Left half of a toy slurry tanker's tank, 50,000 a year. Millimetres from the axle's centre: x rearward, y right, z up.

- Right half: barrel 46 across, axis z 24.5, R100 domes at x -74.2 and 36.3; pins 1.2 x 2.4 at x -48/20, z 3.8/45.2.
- Axle: 2.5, pushing up with 50 N; wheel boss starts at y -24.
- Chassis pegs: 2.6, at x -60/-35/-10.
- Pump plugs: 2.6, from the front; turret (x -60.5) z 49.6, dome z 29/37.
- Spreader, from x 38.6, z 7.8: stem 4.55, key 1.35 wide rising 3, shoulder 13.95 in, then 3.55 prongs with barbs behind 15.2.
- Flush cover, 1 thick: x -63.75 to 24.6, z 33.4 to 39.1; 5.75 wide tabs down to z 27.3 at x -42.4/-14.2.
- Hose and pipe: 5 across, held at those tabs, z 32; fingers lift them off.

The axle and the pins run along y, and the right half closes along it too, so I mould this half in ABS and pull it sideways. ABS also cements well. The wall is 1.5 mm.

The axle hole is 2.8 mm at its narrow outer end. It runs through a spacer that reaches y -23.6, 0.4 mm short of the wheel's boss. At the spacer's 5.6 mm root, 50 N x 7.6 mm / 15.9 mm³ gives 24 MPa, which ABS bears.

Two hooks hold the hose. They wrap past its centre and leave a 4.8 mm mouth. The core forms their insides through windows in the wall, which the cover then closes. The cover lies in a 1 mm recess with a 1 mm ledge behind it.

The pin by the outlet gets a round 1.3 mm socket. The other three get 2 mm slots that point at it, to take up uneven shrinkage.

A baffle with a 3.8 mm hole, 14 mm inside the outlet, gives the spreader's barbs something to catch.

CAD program (FreeCAD, mm):

```python
"""Left tank half. With the door's hinge, the hose hooks and a recess for the side strip."""

import FreeCAD as App
import Part
from FreeCAD import Vector
from math import asin, atan2, cos, pi, radians, sin, sqrt, tan

DRAFT = 1
LEAST_DRAFT = 0.6
PLAY = 0.1
SLIP = 0.25  # clearance where one moulding drops into another
TYRE_Y = 31.7
HUB_BOSS_Y = 7.7
AXLE_HOLE = 2.8
END_FLOAT = 0.8
SPACER_D, SPACER_Y = 5.6, TYRE_Y - HUB_BOSS_Y - END_FLOAT / 2
WALL = 1.5
TANK_R, TANK_Z, TANK_FRONT, TANK_REAR, CROWN_R, KNUCKLE_R = 23, 24.5, -74.2, 36.3, 100, 5
SEAM_W, SEAM_DEPTH = 0.15, 0.25
FLANGE_X, FLANGE_T, FLANGE_R, LIP_L, LIP_H = 28.6, 1.5, 24.4, 1, 0.3
STRAP_Z, STRAP_W, STRAP_PROUD = 6.5, 2.6, 0.6
HINGE_FRONT, HINGE_REAR, HINGE_Y, HINGE_R = 24.2, 33.6, 24.6, 1.2
OUTLET_X, OUTLET_Z, OUTLET_D, OUTLET_BORE, OUTLET_STEP_D, OUTLET_STEP_L = 38.6, 7.8, 6.8, 4.8, 7.6, 1.8  # takes the spreader, or the hose's free end
OUTLET_L, KEYWAY_W, KEYWAY_TOP = 6, 1.6, 3.1
BAFFLE_DEPTH, BAFFLE_T, BAFFLE_TOP, BAFFLE_HOLE = 14, 1.2, 12, 3.8  # a rib behind the outlet that the spreader clicks into
TURRET_X, TURRET_D, TURRET_TOP, CAP_D, CAP_T, CAP_RISE = -60.5, 8.8, 53, 9.8, 1.6, 0.2
PIPE_D, PIPE_Y, PIPE_Z, PIPE_END, PIPE_BEND = 3.4, 0.8, 48.8, 16, 2.4
COLLAR_XS, COLLAR_D, COLLAR_L = (-39, 2), 4.1, 4.6
BEARER_L, BEARER_Y, BEARER_LOW, BEARER_HIGH, BEARER_R = 9, 16, -4.8, 11, 2
STRIP_FRONT, STRIP_REAR, STRIP_GAP, STRIP_LOW, STRIP_HIGH = -64, 24.6, 1.4, 33.3, 39.2
STRIP_T, LEDGE = 1, 1
TAB_W, TAB_LOW = 6, 27.2  # two tabs of the strip close the wall behind the hose
HOOK_XS, HOOK_TIP_D, HOOK_ROOT_D, HOOK_SLOPE, HOOK_ARM = (-42.4, -14.2), 1.8, 3.4, 8, 5
HOOK_WRAP = 38  # degrees past centre, which leaves a mouth 0.2 narrower than hose and pipe
HOOK_PAD_L, HOOK_PAD_T = 8, 2.5  # the wall is thicker behind each hook
RIB_X, RIB_W, RIB_L, RIB_PROUD = -6.3, 1, 5, 0.5
BRAKE_LEVER = ((-56.8, 18.4), (-54.8, 11.2), (-51.2, 11.6), (-55, 18.4))
DOWELS = [(x, TANK_Z + z) for x in (20, -48) for z in (-20.7, 20.7)]  # the first, by the outlet, is the datum
DOWEL_D = 1.2
SOCKET_BOSS_D = 3.6
SOCKET_D, SOCKET_DEPTH, SOCKET_SLOT_L = DOWEL_D + PLAY, 4.5, 2
PEG_XS = (-60, -35, -10)
PEG_D = 2.6
HOSE_D = 5
HOSE_ANGLE = 17
HOOK_R = (HOSE_D + PLAY) / 2
HOSE_REACH = TANK_R + HOOK_R
HOSE_Y, HOSE_Z = -HOSE_REACH * cos(radians(HOSE_ANGLE)), TANK_Z + HOSE_REACH * sin(radians(HOSE_ANGLE))
PLUG_D = 2.6
PLUG_Z = 49.6
STAY_ZS = (29, 37)

X, Y, Z = Vector(1, 0, 0), Vector(0, 1, 0), Vector(0, 0, 1)
LEFT = Vector(0, -1, 0)

# Centres of the axle bearer's rounded corners
BEARER_CORNERS = [
    (-BEARER_L / 2 + BEARER_R, BEARER_LOW + BEARER_R),
    (BEARER_L / 2 - BEARER_R, BEARER_LOW + BEARER_R),
    (BEARER_L / 2 - BEARER_R, BEARER_HIGH - BEARER_R),
    (-BEARER_L / 2 + BEARER_R, BEARER_HIGH - BEARER_R),
]

# Rings about an axis along x: centre, foot radius, width, height and slope
RIM = (Vector(FLANGE_X, 0, TANK_Z), TANK_R - 1, FLANGE_T + 0.3, FLANGE_R - TANK_R + 1, 85)  # the door's rim
LIP = (Vector(FLANGE_X + LIP_L, 0, TANK_Z), TANK_R - 1, FLANGE_T + 0.6, LIP_H + 1, 75)  # the lip behind it
OUTLET = (Vector(OUTLET_X - OUTLET_L / 2, 0, OUTLET_Z), 0, OUTLET_L + 0.1, OUTLET_D / 2, 88)
OUTLET_STEP = (
    Vector(OUTLET_X - (OUTLET_L + OUTLET_STEP_L) / 2, 0, OUTLET_Z), 0, OUTLET_L - OUTLET_STEP_L, OUTLET_STEP_D / 2, 88
)


def left_side(depth=4 * TANK_R):
    """All the space on the left of the seam, down to a depth."""
    return Part.makeBox(4 * CROWN_R, depth, 4 * CROWN_R, Vector(-2 * CROWN_R, -depth, -2 * CROWN_R))


def polygon(points):
    """A face with straight sides."""
    return Part.Face(Part.makePolygon(points + points[:1]))


def outline(centres, r, y=0):
    """A wire on an XZ plane that runs at a distance r round some centres, given anticlockwise."""
    corners = []
    for (x0, z0), (x, z), (x1, z1) in zip(centres[-1:] + centres[:-1], centres, centres[1:] + centres[:1]):
        start = atan2(z - z0, x - x0) - pi / 2
        turn = (atan2(z1 - z, x1 - x) - pi / 2 - start) % (2 * pi)
        corners.append([
            Vector(x + r * cos(start + share * turn), y, z + r * sin(start + share * turn)) for share in (0, 0.5, 1)
        ])
    edges = []
    for corner, following in zip(corners, corners[1:] + corners[:1]):
        edges.append(Part.Arc(*corner).toShape())
        edges.append(Part.LineSegment(corner[2], following[0]).toShape())
    return Part.Wire(edges)


def drafted(centres, r, length, draft):
    """A rounded block that stands on the seam and narrows along its length."""
    end_r = r - length * tan(radians(draft))
    return Part.makeLoft([outline(centres, r), outline(centres, end_r, -length)], True, True)


def trapezium(up, centre, foot, width, height, slope):
    """A trapezium that stands at a distance from the centre."""
    run = height / tan(radians(slope))
    points = [
        (-width / 2, foot),
        (width / 2, foot),
        (width / 2 - run, foot + height),
        (-width / 2 + run, foot + height),
    ]
    return polygon([centre + X * x + up * h for x, h in points])


def ring(centre, foot, width, height, slope):
    """A ring about an axis along x. Its section is a trapezium that stands on the radius foot."""
    return trapezium(Y, centre, foot, width, height, slope).revolve(centre, X, 360)


def turned_turret(points):
    """A profile of radii and heights, turned about the turret's axis."""
    return polygon([Vector(TURRET_X, r, z) for r, z in points]).revolve(Vector(TURRET_X, 0, 0), Z, 360)


def flared_block(origin, width, height, length, draft):
    """A block that stands on an XZ plane and widens on all sides along its length."""
    flare = 2 * abs(length) * tan(radians(draft))
    ends = []
    for w, h, y in ((width, height, 0), (width + flare, height + flare, -length)):
        corners = ((-1, -1), (1, -1), (1, 1), (-1, 1), (-1, -1))
        ends.append(Part.makePolygon([origin + Vector(i * w / 2, y, k * h / 2) for i, k in corners]))
    return Part.makeLoft(ends, True, True)


def barrel_profile(up, inset=0.0):
    """Half of the tank's long section, from its axis to the skin or so far inside it."""
    front, rear = TANK_FRONT + CROWN_R, TANK_REAR - CROWN_R  # centres of the dishes
    r, crown, bend = TANK_R - inset, CROWN_R - inset, KNUCKLE_R - inset
    a = asin((TANK_R - KNUCKLE_R) / (CROWN_R - KNUCKLE_R))  # where dish and knuckle meet
    knuckle = (CROWN_R - KNUCKLE_R) * cos(a)
    b = (a + pi / 2) / 2  # halfway round the knuckle

    def dish_and_knuckle(centre, way):
        points = [
            (crown, 0),
            (crown * cos(a / 2), crown * sin(a / 2)),
            (crown * cos(a), crown * sin(a)),
            (knuckle + bend * cos(b), TANK_R - KNUCKLE_R + bend * sin(b)),
            (knuckle, r),
        ]
        return [Vector(centre + way * x, 0, TANK_Z) + up * h for x, h in points]

    f = dish_and_knuckle(front, -1)
    k = dish_and_knuckle(rear, 1)
    curves = [
        Part.Arc(f[0], f[1], f[2]),
        Part.Arc(f[2], f[3], f[4]),
        Part.LineSegment(f[4], k[4]),
        Part.Arc(k[4], k[3], k[2]),
        Part.Arc(k[2], k[1], k[0]),
        Part.LineSegment(k[0], f[0]),
    ]
    return Part.Face(Part.Wire([curve.toShape() for curve in curves]))


def barrel(inset=0.0):
    """The tank's cylinder with its two dished ends, so far inside the skin."""
    return barrel_profile(Y, inset).revolve(Vector(0, 0, TANK_Z), X, 360)


def vessel(inset=0.0):
    """Barrel, turret and the left side's axle bearer, so far inside the skin."""
    r, top = TURRET_D / 2 - inset, TURRET_TOP - inset
    turret = turned_turret([(0, TANK_Z), (r, TANK_Z), (r, top - CAP_RISE), (0, top)])
    bearer = drafted(BEARER_CORNERS, BEARER_R - inset, BEARER_Y - inset, DRAFT)
    return barrel(inset).fuse(turret).fuse(bearer)


def wall_band(front, rear, low, high, outer, inner):
    """A band of the left wall between two heights and two radii."""
    start = Vector(front, 0, TANK_Z)
    tube = Part.makeCylinder(outer, rear - front, start, X).cut(Part.makeCylinder(inner, rear - front, start, X))
    return tube.common(Part.makeBox(rear - front, 2 * outer, high - low, Vector(front, -2 * outer, low)))


def door_straps():
    """Two straps across the door. They stand off at the hinge."""
    low = TANK_Z - 2 * STRAP_Z
    hinge = Vector(HINGE_REAR, -HINGE_Y, low)
    middle = Vector(TANK_REAR + STRAP_PROUD, 0, low)
    chord = middle - hinge
    sagitta = CROWN_R - sqrt(CROWN_R ** 2 - (chord.Length / 2) ** 2)
    crown = (hinge + middle) * 0.5 + Vector(chord.y, -chord.x, 0) * (sagitta / chord.Length)
    sides = Part.makePolygon([middle, Vector(HINGE_FRONT - 1, 0, low), Vector(HINGE_FRONT, -HINGE_Y, low), hinge])
    plate = Part.Face(Part.Wire([Part.Arc(hinge, crown, middle).toShape()] + sides.Edges)).extrude(Z * (4 * STRAP_Z))
    corner = Vector(HINGE_REAR, -HINGE_Y, TANK_Z)
    plate = plate.makeFillet(HINGE_R, [min(plate.Edges, key=lambda e: (e.CenterOfMass - corner).Length)])
    joint = Part.makeCylinder(SEAM_W, 4 * STRAP_Z, Vector(FLANGE_X + FLANGE_T / 2, -HINGE_Y, low))  # the hinge's joint line
    lower, upper = [
        flared_block(Vector(TANK_REAR, 0, TANK_Z + z), 2 * TANK_R, STRAP_W, HINGE_Y + 1, -LEAST_DRAFT)
        for z in (-STRAP_Z, STRAP_Z)
    ]
    return plate.cut(joint).common(lower.fuse(upper))


def bore(x, z, d, length):
    """A cylinder along x, centred on a point of the seam. Its own seam edge lies off to the right."""
    start = Vector(x - length / 2, 0, z)
    return Part.makeCylinder(d / 2, length, start, X).rotated(start, X, -90)


def tank_holes():
    """The keyed outlet, and holes for the pump's plug and stays, the chassis pegs and the axle."""
    outlet = bore(OUTLET_X - OUTLET_L / 2, OUTLET_Z, OUTLET_BORE, OUTLET_L + WALL)
    baffle = bore(OUTLET_X - BAFFLE_DEPTH, OUTLET_Z, BAFFLE_HOLE, 4 * BAFFLE_T)
    plug = bore(TURRET_X - (TURRET_D - WALL) / 2, PLUG_Z, PLUG_D + SLIP, 3 * WALL)
    stays = [bore(TANK_FRONT + WALL, z, PLUG_D + SLIP, 3 * WALL) for z in STAY_ZS]
    # keyway, open to the top at its mouth
    mouth_l = OUTLET_STEP_L - SLIP
    keyway = Part.makeBox(
        2 * OUTLET_L, KEYWAY_W, KEYWAY_TOP, Vector(OUTLET_X - OUTLET_L, -KEYWAY_W / 2, OUTLET_Z)
    ).fuse(
        Part.makeBox(2 * mouth_l, KEYWAY_W, OUTLET_D, Vector(OUTLET_X - mouth_l, -KEYWAY_W / 2, OUTLET_Z))
    ).removeSplitter()
    pegs = [
        Part.makeCylinder((PEG_D + SLIP) / 2, 2 * WALL, Vector(x, 0, TANK_Z - TANK_R - WALL / 2)) for x in PEG_XS
    ]
    axle_l = SPACER_Y - BEARER_Y + WALL + 2 * PLAY
    axle = Part.makeCone(
        AXLE_HOLE / 2, AXLE_HOLE / 2 + axle_l * tan(radians(LEAST_DRAFT)), axle_l, Vector(0, -SPACER_Y, 0), Y
    )
    return outlet.multiFuse([baffle, plug, keyway, axle] + stays + pegs)


def ring_core(centre, foot, width, height, slope):
    """What the seam's rebate leaves of a ring."""
    half = trapezium(
        Z, centre, foot, width - 2 * SEAM_DEPTH / sin(radians(slope)), height - SEAM_DEPTH, slope
    ).extrude(LEFT * SEAM_W)
    return half.fuse(half.mirror(centre, Z))


def cross_edges(plate):
    """The edges that run through the thickness of a plate on the seam."""
    return [edge for edge in plate.Edges if abs(edge.CenterOfMass.y + SEAM_W / 2) < 0.01]


def seam_core():
    """What the rebate leaves of the seam: a thin plate, set in from the outline all round."""
    half = barrel_profile(Z, SEAM_DEPTH).extrude(LEFT * SEAM_W)
    body = half.fuse(half.mirror(Vector(0, 0, TANK_Z), Z))
    bearer = Part.Face(outline(BEARER_CORNERS, BEARER_R - SEAM_DEPTH)).extrude(LEFT * SEAM_W)
    rim = ring_core(*RIM)
    rim = rim.makeFillet(
        0.3 - SEAM_DEPTH, [edge for edge in cross_edges(rim) if abs(edge.CenterOfMass.z - TANK_Z) > TANK_R]
    )
    strap_l, strap_w = 2 * (TANK_REAR + STRAP_PROUD - SEAM_DEPTH - FLANGE_X), STRAP_W - 2 * SEAM_DEPTH
    straps = [
        Part.makeBox(strap_l, SEAM_W, strap_w, Vector(FLANGE_X - strap_l / 2, -SEAM_W, TANK_Z + z - strap_w / 2))
        for z in (-STRAP_Z, STRAP_Z)
    ]
    neck_top = TURRET_TOP - CAP_T / 2
    neck_r = TURRET_D / 2 - SEAM_DEPTH
    neck = Part.makeBox(2 * neck_r, SEAM_W, neck_top - TANK_Z, Vector(TURRET_X - neck_r, -SEAM_W, TANK_Z))
    r = CAP_D / 2 - SEAM_DEPTH
    low, high = TURRET_TOP - CAP_T + SEAM_DEPTH, TURRET_TOP - SEAM_DEPTH
    rise = CAP_RISE * r / (CAP_D / 2)
    cap_points = [
        (0, low - CAP_RISE),
        (r, low - CAP_RISE + rise),
        (r, high + CAP_RISE - rise),
        (0, high + CAP_RISE),
        (-r, high + CAP_RISE - rise),
        (-r, low - CAP_RISE + rise),
    ]
    cap = polygon([Vector(TURRET_X + x, 0, z) for x, z in cap_points]).extrude(LEFT * SEAM_W)
    parts = [body, bearer, rim, ring_core(*LIP)] + straps + [ring_core(*OUTLET), ring_core(*OUTLET_STEP), neck, cap]
    core = parts[0]
    for part in parts[1:]:
        core = core.fuse(part).removeSplitter()

    # the rebate runs round the inner corners, where one part meets the next
    corners = [edge.CenterOfMass for part in parts for edge in cross_edges(part)]
    inner = [edge for edge in cross_edges(core) if min((edge.CenterOfMass - c).Length for c in corners) > 0.01]
    return core.makeFillet(SEAM_DEPTH, inner)


def top_pipe():
    """The left part of the top pipe, with its collars."""
    rise = sqrt((PIPE_D / 2) ** 2 - PIPE_Y ** 2)  # half of the pipe's height on the seam
    top, bottom = Vector(TURRET_X, 0, PIPE_Z + rise), Vector(TURRET_X, 0, PIPE_Z - rise)
    side = Vector(TURRET_X, -PIPE_Y - PIPE_D / 2, PIPE_Z)
    section = Part.Face(Part.Wire([
        Part.Arc(top, side, bottom).toShape(),
        Part.LineSegment(bottom, top).toShape(),
    ]))
    run = X * (PIPE_END - PIPE_BEND - TURRET_X)
    bend_centre = Vector(PIPE_END - PIPE_BEND, 0, PIPE_Z - PIPE_BEND)
    bend_start = section.translated(run)
    bend_end = bend_start.rotated(bend_centre, Y, 90)
    pipe = (
        section.extrude(run)
        .fuse(bend_start.revolve(bend_centre, Y, 90))
        .fuse(bend_end.extrude(Z * (PIPE_BEND - PIPE_D)))
    )
    for x in COLLAR_XS:
        collar = ring(Vector(x, -PIPE_Y, PIPE_Z), 0, COLLAR_L, COLLAR_D / 2, 75)
        pipe = pipe.fuse(collar.common(left_side()))
    return pipe


def dowel_boss(x, z):
    """A boss that widens from the seam, turned from a profile on the side of the wall."""
    r = SOCKET_BOSS_D / 2
    end_r = r + TANK_R * tan(radians(LEAST_DRAFT))
    out = 1 if z > TANK_Z else -1
    return polygon([
        Vector(x, 0, z),
        Vector(x, 0, z + out * r),
        Vector(x, -TANK_R, z + out * end_r),
        Vector(x, -TANK_R, z),
    ]).revolve(Vector(x, 0, z), Y, 360)


def tank_half():
    """This half without its hooks, recess, sockets and relief, drawn on the left of the seam."""
    # the turret's cap
    low = TURRET_TOP - CAP_T
    cap = turned_turret([(0, low - CAP_RISE), (CAP_D / 2, low), (CAP_D / 2, TURRET_TOP), (0, TURRET_TOP + CAP_RISE)])
    rim = ring(*RIM)
    rim = rim.makeFillet(
        0.3, [edge for edge in rim.Edges if isinstance(edge.Curve, Part.Circle) and edge.Curve.Radius > TANK_R]
    )
    # wheel spacer
    spacer_l = SPACER_Y - BEARER_Y
    spacer = Part.makeCone(
        SPACER_D / 2, SPACER_D / 2 - spacer_l * tan(radians(DRAFT)), spacer_l, Vector(0, -BEARER_Y, 0), LEFT
    )
    half = (
        vessel()
        .fuse(rim)
        .fuse(ring(*LIP))
        .fuse(door_straps())
        .fuse(ring(*OUTLET))  # stepped outlet boss
        .fuse(ring(*OUTLET_STEP))
        .fuse(cap)
        .fuse(spacer)
        .common(left_side())
        .cut(left_side(SEAM_W).cut(seam_core()))  # a fine rebate along the seam
    )

    # top pipe and its collars
    half = half.fuse(top_pipe()).cut(vessel(WALL))

    # dowel bosses, and the baffle behind the outlet
    bosses = [dowel_boss(x, z) for x, z in DOWELS]
    baffle = flared_block(
        Vector(OUTLET_X - BAFFLE_DEPTH - BAFFLE_T / 2, 0, BAFFLE_TOP / 2), BAFFLE_T, BAFFLE_TOP, TANK_R, LEAST_DRAFT
    )
    return half.fuse(baffle.multiFuse(bosses).common(barrel(WALL / 2))).cut(tank_holes())


def hook_sections(count=14):
    """Placement and diameter of a hook's round sections, from its tip, round the hose, to its thicker root."""
    lean = HOSE_ANGLE + HOOK_WRAP
    bow = HOOK_R * radians(90 + lean - HOOK_SLOPE)  # length round the hose, before the straight arm
    sections = []
    for k in range(count):
        share = k / (count - 1)
        d = HOOK_TIP_D + (HOOK_ROOT_D - HOOK_TIP_D) * min(1.25 * share, 1)
        way = share * (bow + HOOK_ARM)
        turn, arm = radians(180 - lean) + min(way, bow) / HOOK_R, max(way - bow, 0)
        y = HOSE_Y + (HOOK_R + d / 2) * cos(turn) - arm * sin(turn)
        z = HOSE_Z + (HOOK_R + d / 2) * sin(turn) + arm * cos(turn)
        rotation = App.Rotation(Vector(0, cos(turn), sin(turn)), X, Vector(0, sin(turn), -cos(turn)))
        sections.append((App.Placement(Vector(0, y, z), rotation), d))
    return sections


def hose_hook():
    rounds = []
    for placement, d in hook_sections():
        section = Part.Wire([Part.makeCircle(d / 2)])
        section.Placement = placement
        rounds.append(section)
    hook = Part.makeLoft(rounds, True, False, False, 8)
    tip = min(hook.Faces, key=lambda face: face.Area)
    return hook.makeFillet(HOOK_TIP_D / 2 - 2 * PLAY, tip.Edges)


def hook_windows():
    # A window behind the hose lets the core form the inside of each hook; the side strip closes it
    middle = [Vector(-HOOK_ROOT_D, placement.Base.y, placement.Base.z) for placement, _ in hook_sections()]
    tip, root = middle[0], middle[-1]
    top, back = tip.z + HOOK_TIP_D / 2 + PLAY, 7 - TANK_R
    curve = Part.BSplineCurve()
    curve.interpolate(middle)
    sides = Part.makePolygon([
        root,
        Vector(-HOOK_ROOT_D, back, root.z - PLAY),
        Vector(-HOOK_ROOT_D, back, top + 2 * PLAY),
        Vector(-HOOK_ROOT_D, tip.y, top),
        tip,
    ])
    window = (
        Part.Face(Part.Wire([curve.toShape()] + sides.Edges))
        .extrude(X * (2 * HOOK_ROOT_D))
        .common(
            flared_block(Vector(0, HOSE_Y - HOSE_D, HOSE_Z), HOOK_ROOT_D + PLAY, 3 * HOSE_D, -TANK_R, 2 * DRAFT)
        )
    )
    return [window.translated(X * x) for x in HOOK_XS]


def dowel_sockets():
    """One round socket, and three slots that point at it and take up the halves' unequal shrinkage."""
    x0, z0 = DOWELS[0]
    r = SOCKET_D / 2
    socket = Part.makeCone(
        r, r - SOCKET_DEPTH * tan(radians(LEAST_DRAFT)), SOCKET_DEPTH, Vector(x0, 0, z0), LEFT
    )
    slots = []
    for x, z in DOWELS[1:]:
        angle = atan2(z - z0, x - x0)
        dx, dz = (SOCKET_SLOT_L / 2 - r) * cos(angle), (SOCKET_SLOT_L / 2 - r) * sin(angle)
        slots.append(drafted([(x - dx, z - dz), (x + dx, z + dz)], r, SOCKET_DEPTH, LEAST_DRAFT))
    return socket.multiFuse(slots)


rear = STRIP_REAR + STRIP_GAP
tank = tank_half().fuse(
    wall_band(STRIP_FRONT - WALL, rear + WALL, STRIP_LOW - LEDGE, STRIP_HIGH + WALL, TANK_R - WALL / 2, TANK_R - STRIP_T - LEDGE)
)
recess = wall_band(STRIP_FRONT, rear, STRIP_LOW, STRIP_HIGH, TANK_R + PLAY, TANK_R - STRIP_T)
for x in HOOK_XS:
    tank = tank.fuse(
        wall_band(x - HOOK_PAD_L / 2, x + HOOK_PAD_L / 2, TANK_Z - WALL, STRIP_LOW - LEDGE / 2, TANK_R - LEDGE, TANK_R - HOOK_PAD_T)
    )
    recess = recess.fuse(
        wall_band(x - TAB_W / 2, x + TAB_W / 2, TAB_LOW, STRIP_LOW + PLAY, TANK_R + PLAY, TANK_R - STRIP_T)
    )
tank = tank.cut(recess.removeSplitter()).cut(
    wall_band(STRIP_REAR - LEDGE, rear, STRIP_LOW + LEDGE, STRIP_HIGH - LEDGE, TANK_R, TANK_R - 2 * WALL)  # the slot at its rear end
)
for window in hook_windows():
    tank = tank.cut(window)
hook = hose_hook().cut(barrel(HOOK_PAD_T - 2 * PLAY))
for x in HOOK_XS:
    tank = tank.fuse(hook.translated(X * x))

# dummy brake lever and level rod, in relief
lever = polygon([Vector(x, 0, z) for x, z in BRAKE_LEVER])
rod_reach = (RIB_L - RIB_W) / 2
rod = Part.Face(outline([(RIB_X, TANK_Z - rod_reach), (RIB_X, TANK_Z + rod_reach)], RIB_W / 2))
relief = (
    lever.extrude(LEFT * (2 * TANK_R))
    .fuse(rod.extrude(LEFT * (2 * TANK_R)))
    .common(barrel(-RIB_PROUD))
    .cut(barrel(WALL / 2))
)
tank = tank.fuse(relief).cut(dowel_sockets())

result = tank.removeSplitter()
Part.show(result)
```
